A depth camera looks out through the nose of an indoor sweeper, tilted 25° down. Its opening needs a pane that keeps dust out.

- The painted plastic panel has a flat recess of 83 × 21 mm with 10 mm corner radii. In its floor is a through opening of 77.4 × 16.4 mm with round ends.
- The pane is fixed from the front and may not cover the opening with anything but clear material.
- Staff wipe it daily and may press on it with a thumb, 50 N.
- There is no room for screws or a frame.
- 2,000 a year.

The camera needs an undistorted view, so this is a flat pane of clear acrylic. Laser cutting gives it a smooth edge without a tool.

It measures 82.4 × 20.4 mm with fully round ends, 0.3 mm inside the recess all round. That leaves a ledge of 2.5 mm at the ends and 2.0 mm along the sides for adhesive foam tape, outside the camera's opening.

Thickness is 2 mm. A thumb's 50 N across the 16.4 mm span gives 50 × 16.4 / 4 = 205 Nmm. On a strip 16 mm wide that is about 19 MPa, roughly a quarter of what acrylic stands. The narrow ledge is the trade-off: the tape must be placed carefully, because there is little width to spare.

The model, in CadQuery:

```python
"""Upper window."""

import cadquery as cq

CAMERA_WINDOW = (83, 21)
PANE_T = 2

pane = (
    cq.Workplane("XY")
    .slot2D(CAMERA_WINDOW[0] - 0.6, CAMERA_WINDOW[1] - 0.6)
    .extrude(PANE_T)
)

result = pane
```
